Where the coils of our three-phase motor leave the core, they form a ring-shaped winding head at each end. The coils lie in three tiers, one round the other, and neighbouring tiers can differ by the full 400 V. This part separates the innermost tier from the middle one.

Measured from the core's end face, the head runs from 5 to 44 mm and lies between radii of 48.5 and 74 mm. The two tiers meet at a radius of 56 mm. Near the core, the wires of all tiers turn outward or inward to reach their slots.

The part is slid in from the head's free end before the winding is laced and baked in varnish. It may reach 130 °C. One goes in each head, so 10,000 a year.

Enamel alone shouldn't have to hold 400 V between coils that are pressed together, so a sleeve of solid film goes between the tiers.

It has an inner radius of 56 mm, where the tiers meet, and is 37 mm long. The head is 39 mm long, so with its outer edge flush the sleeve stops 2 mm short of the inner end, where the wires turn toward their slots.

Polyester film suits the 130 °C limit and takes varnish, which fixes it in place. At 0.25 mm it sees 400 / 0.25 = 1.6 kV/mm, far below what the film bears. It is stiff enough to be pushed in between the coils, and costs the winding little room.

Flat, the sleeve is a strip of about 372 × 37 mm, die cut and rolled to shape. A strip of 352 mm only just reaches round: its ends butt, and wherever the seam opens, enamel alone holds the 400 V. So the ends lap by about 20 mm. The lap is 0.5 mm thick, and the wires, not yet laced, make room for it. One size serves both ends of the motor.

CAD program (CadQuery, mm):

```python
"""Inner phase paper. z = 0 is an edge of the sleeve; in the motor it lies 7 to 44 from the core's end face."""

import cadquery as cq

LINER_T = 0.25
PAPER_RADII = (56, 64.5)
PAPER_W = 37
LAP_ANGLE = 20  # degrees; about 20 mm of the strip

r = PAPER_RADII[0]

# Two layers where the strip's ends lap, drawn as one
lap = cq.Workplane("YZ").moveTo(r, 0).rect(2 * LINER_T, PAPER_W, centered=False).revolve(LAP_ANGLE, (0, 0), (0, 1))

result = cq.Workplane("XY").circle(r + LINER_T).circle(r).extrude(PAPER_W).union(lap)
```
